Under the belly of a small drone, 60,000 a year, this tray carries a video board, a downward camera and the two brackets of a tilting camera head, which a finger may push with 20 N. From the centre plane, with y toward the tail and z up from the ground, it fits a pocket 33 mm wide ahead of y −62.5 and 28.6 mm wide from y −60.3 to −22.4, is fixed upward at (0, −64.4) and (±10.8, −25.6), and is closed by a lid from z 11 to 17.4. The video board (underside z 12) has 1.6 mm holes at (±9.5, −59) and (0, −31.4); the downward camera has a 12 mm square board at z 9.5 and a 6.3 mm lens barrel at y −39 that ends at z 4.9 in a 4.4 mm nose; each bracket's tang enters the front at y −68.5, 12.3 to 15.15 mm off centre, and hooks inward to 11.1 mm.

Board, camera and brackets all need seats in one piece, so the tray is an ABS moulding, parted at its rim at z 11 with everything drawn vertically.

The front wall, which the brackets' hooks pull on, is 1.2 mm thick; the side walls and the floor are 1.0 mm. It is notched for the tangs, and a rib beside each keeps it against the side wall.

The downward lens hangs below the floor, so a hollow boss goes down to z 3.5 round it, with a 4.6 mm window for the nose. A cross rib bears the front of the camera's board.

Four 3.8 mm posts rise to z 16.4 for thread-forming 1.7 mm screws: three fix the tray to the belly, and the fourth, at (−6, −64.8), keeps the module shut before it is fitted. Three more posts end in 1.4 mm pegs that locate the video board. Ribbed hollow barrels shape the underside.

CAD program (CadQuery, mm):

```python
"""Camera tray."""

import math
import cadquery as cq

WALL = 1.0
DRAFT = 1.0
RIB_DRAFT = 0.5
PLAY = 0.2
BIG = dict(d=1.7, length=6, head=3.2, high=1.4, pilot=1.35, clear=2.1, recess=3.6, boss=3.8)  # thread-forming screw 1.7 x 6
BELLY_Z = 8.5
HULL_Y = -68.5
TRAY_PLAN = [(16.3, HULL_Y), (16.3, -62.5), (14.1, -60.3), (14.1, -22.7)]
TRAY_FLOOR, TRAY_SPLIT, TRAY_TOP = BELLY_Z + WALL, 11, 17.4
HOOK_WALL = 1.2  # of the tray's ends and of the tangs, which carry the head
CHEEK_X = (12.3, 16.5)  # a cheek is one of the camera head's two brackets: from, to
TANG_Y, TANG_HOOK_X, TANG_PLAY = -63.2, 11.1, 0.05  # a cheek's tang lies between tray and lid, hooked behind their front wall
BARREL = (10.4, 7.3, 3.5, -53, -28)  # x, z, radius, from y, to y
BARREL_GROOVES = (-46, -42.4, -38.8, -35.2, -31.6)
CROSS_BARREL = (-56.5, 7, 3.3, 8.3)  # y, z, radius, half length
CROSS_GROOVES = (-6.2, -2.1, 2.1, 6.2)
EYE = (-39, 3.5, 9.2, 4.6)  # y, z, boss d, window d
EYE_RING, EYE_GROOVE = (12.6, 5.8), (7.2, 0.6, 0.3)  # d, z; d, wide, deep
EYE_PAD, EYE_PAD_Z = [(7.7, -54.1), (7.7, -36.6), (3.2, -32.1)], 6.4  # the flat between the barrels
TRAY_RIB_XS, TRAY_RIB_YS = (-4.6, -2.3, 0, 2.3, 4.6), (-31.8, -24)
TRAY_SCREWS = [(0, -64.4), (10.8, -25.6)]
LID_SCREW = (-6, -64.8)  # it keeps the module shut before that goes into the belly
VIDEO = (23, 32, 0.8, -45.2, 12)  # wide, long, thick, y, z
VIDEO_PEGS = [(-9.5, -13.8), (9.5, -13.8), (0, 13.8)]
VIDEO_HOLE = 1.6
VIDEO_POST = 2.8
FLOW_BOARD = 12  # square


def both(points):
    """The points and their mirror images on the other side of the craft."""
    return [(s * x, y) for x, y in points for s in ((1, -1) if x else (1,))]


def symmetric(half, z0, z1, inset=0, angle=DRAFT):
    """A drafted prism on a convex plan, given by one half of it and moved inward by inset."""
    plan = cq.Workplane("XY", origin=(0, 0, z0)).polyline(half + [(-x, y) for x, y in reversed(half)]).close()
    if inset:
        plan = plan.offset2D(-inset, "intersection")
    return plan.extrude(z1 - z0, taper=angle)


def slab(x0, x1, y0, y1, z0, z1, angle=0):
    return (
        cq.Workplane("XY", origin=(0, 0, z0))
        .polyline([(x0, y0), (x1, y0), (x1, y1), (x0, y1)])
        .close()
        .extrude(z1 - z0, taper=angle)
    )


def pin(x, y, d, root, tip):
    """A round drafted post, d across at its tip."""
    high = tip - root
    return cq.Workplane(obj=cq.Solid.makeCone(d / 2 + high * math.tan(math.radians(RIB_DRAFT)), d / 2, high, cq.Vector(x, y, root), cq.Vector(0, 0, 1)))


def cylinder(x, y, d, z0, z1):
    return cq.Workplane("XY", origin=(x, y, z0)).circle(d / 2).extrude(z1 - z0)


def lead_in(x, y, d, z, size=0.3):
    """The chamfer at the mouth of a hole that runs up from z."""
    return cq.Workplane(obj=cq.Solid.makeCone(d / 2 + size + 0.1, d / 2 - 0.1, size + 0.2, cq.Vector(x, y, z - 0.1), cq.Vector(0, 0, 1)))


def turned(profile, x=0, y=0):
    """A profile (r, z) revolved about the upright axis at x, y."""
    return cq.Workplane("XZ", origin=(x, y, 0)).polyline(profile).close().revolve(360, (0, 0), (0, 1))


def pilot(x, y, screw, z, depth):
    """The hole in which a screw forms its thread, down from its chamfered mouth at z."""
    r, taper = screw["pilot"] / 2, depth / 2 * math.tan(math.radians(RIB_DRAFT))
    return turned([(0, z + 0.1), (r + 0.35, z + 0.1), (r + taper, z - 0.25), (r - taper, z - depth), (0, z - depth)], x, y)


def rib(a, b, root, tip, thick=0.9):
    """A drafted rib from a to b, along x or y."""
    (x0, y0), (x1, y1) = a, b
    side = thick / 2 + abs(tip - root) * math.tan(math.radians(RIB_DRAFT))
    dx, dy = (side, 0) if x0 == x1 else (0, side)
    return slab(x0 - dx, x1 + dx, y0 - dy, y1 + dy, root, tip, RIB_DRAFT)


def polar(r, angle):
    return r * math.cos(math.radians(angle)), r * math.sin(math.radians(angle))


def pair(shape):
    return shape.union(shape.mirror("YZ"))


TRAY_POSTS = both(TRAY_SCREWS) + [LID_SCREW]


def barrel(inset):
    """The ribbed covers under the tray; the long ones are domed in front."""
    def ribbed(z, r, start, end, grooves, domed):
        lean, top = (TRAY_FLOOR - z) * math.tan(math.radians(2 * DRAFT)), TRAY_FLOOR - z - 0.6 + inset
        stops = [start + inset, *(g + s * 0.3 for g in grooves for s in (-1, 1) if not inset), end - (r if domed else inset)]
        whole = None
        for k, (a, b) in enumerate(zip(stops, stops[1:])):
            q = r - inset - 0.35 * (k % 2)
            length = (
                cq.Workplane("XY", origin=(0, 0, a))
                .moveTo(*polar(q, 183))
                .threePointArc((0, -q), polar(q, -3))
                .lineTo(q + lean, top)
                .lineTo(-q - lean, top)
                .close()
                .extrude(b - a)
            )
            whole = whole.union(length) if whole else length
        if domed:
            q = r - inset
            dome = (
                cq.Workplane("XY", origin=(0, 0, stops[-1]))
                .moveTo(0, -q)
                .threePointArc(polar(q, 225), polar(q, 183))
                .lineTo(-q - lean, top)
                .lineTo(0, top)
                .close()
                .revolve(180, (0, 0), (0, 1))
            )
            whole = whole.union(dome)
            end += 2 + inset
        ends = (
            cq.Workplane("YZ")
            .polyline([(5, start + inset - 0.05), (-r, start + inset + 1.2), (-r, end - inset - 1.2), (5, end - inset + 0.05)])
            .close()
            .extrude(9, both=True)
        )
        return whole.intersect(ends).val()

    x, z, r, y0, y1 = BARREL
    long = ribbed(z, r, -y1, -y0, sorted(-g for g in BARREL_GROOVES), True)
    long = cq.Workplane(obj=long.moved(cq.Location(cq.Plane((x, 0, z), (1, 0, 0), (0, -1, 0)))))
    y, z, r, half = CROSS_BARREL
    cross = ribbed(z, r, -half, half, CROSS_GROOVES, False)
    cross = cq.Workplane(obj=cross.moved(cq.Location(cq.Plane((0, y, z), (0, 1, 0), (1, 0, 0)))))
    return pair(long).union(cross)


def tray_room(inset):
    """The wide front and the narrower rest, which reaches into it."""
    more = (HOOK_WALL / WALL - 1) * inset
    (x0, y0), (x1, y1), (x2, y2), (x3, y3) = TRAY_PLAN
    front = [(x0, y0 + more), (x1, y1), (x2 - 2, y2 + 2)]
    rest = [(x3, y0 + 3), (x3, y3 - more)]
    return symmetric(front, TRAY_SPLIT, BELLY_Z + inset, inset).union(symmetric(rest, TRAY_SPLIT, BELLY_Z + inset, inset))


def eye_pad(inset):
    return symmetric(EYE_PAD, TRAY_FLOOR - 0.6 + inset, EYE_PAD_Z + inset, inset, 2 * DRAFT)


def eye_well():
    """The hollow of the ring and the boss, in which the downward camera's lens stands."""
    y, z, boss, _ = EYE
    ring, low = EYE_RING[0] / 2 - WALL, EYE_RING[1] + WALL
    return turned([(0, z + 1.3), (boss / 2 - 1.1, z + 1.3), (boss / 2 - 0.5, low), (ring - 0.1, low), (ring, TRAY_FLOOR), (0, TRAY_FLOOR)], 0, y)


def tang_notches(end):
    """In the front wall, from the split down to the floor."""
    return pair(slab(CHEEK_X[0] - 3 * TANG_PLAY * PLAY / TANG_PLAY if False else CHEEK_X[0] - 3 * TANG_PLAY, TRAY_PLAN[0][0] - WALL - 0.01, HULL_Y - 1, HULL_Y + WALL + 1, TRAY_SPLIT, end, DRAFT))


def tang_ribs(root, tip):
    """They keep the cheeks' tangs against the side walls."""
    x = TANG_HOOK_X - TANG_PLAY - 0.02 - HOOK_WALL / 2
    return pair(rib((x, HULL_Y + HOOK_WALL + 1.2), (x, TANG_Y), root, tip, HOOK_WALL))


_, _, _, vy, vz = VIDEO
y, z, boss, window = EYE
(ring, ring_z), (groove, wide, deep) = EYE_RING, EYE_GROOVE
tray = tray_room(0).union(eye_pad(0)).union(barrel(0))
for x in TRAY_RIB_XS:
    tray = tray.union(rib((x, TRAY_RIB_YS[0]), (x, TRAY_RIB_YS[1]), BELLY_Z + 0.1, BELLY_Z - 0.7, 1.1))
# the downward camera's eye: a flat ring, and a low boss with a groove round the window
face = [(boss / 2, z), ((groove + wide) / 2, z), (groove / 2, z + deep), ((groove - wide) / 2, z), (0, z)]
tray = tray.union(turned([(0, BELLY_Z), (ring / 2, BELLY_Z), (ring / 2, EYE_PAD_Z), (ring / 2 - 0.2, ring_z), (boss / 2 + 0.6, ring_z), *face], 0, y))
for hollow in (tray_room(WALL), eye_pad(WALL), eye_well(), barrel(WALL), tang_notches(TRAY_FLOOR)):
    tray = tray.cut(hollow)
tray = tray.cut(cylinder(0, y, window, z - 1, z + 2)).cut(lead_in(0, y, window, z))
front, reach = y - FLOW_BOARD / 2, EYE_PAD[0][0] - WALL / 2
tray = tray.union(rib((-reach, front), (reach, front), EYE_PAD_Z + WALL / 2, TRAY_FLOOR, WALL))  # bears the downward camera's board
# posts for the screws, pegs for the video board
for x, y in TRAY_POSTS:
    tray = tray.union(pin(x, y, BIG["boss"], TRAY_FLOOR, TRAY_TOP - WALL))
    tray = tray.cut(pilot(x, y, BIG, TRAY_TOP - WALL, 6))
for x, y in VIDEO_PEGS:
    tray = tray.union(pin(x, vy + y, VIDEO_POST, TRAY_FLOOR, vz))
    tray = tray.union(cylinder(x, vy + y, VIDEO_HOLE - PLAY, vz, vz + 0.7))
tray = tray.union(tang_ribs(TRAY_FLOOR, TRAY_SPLIT))

result = tray
```
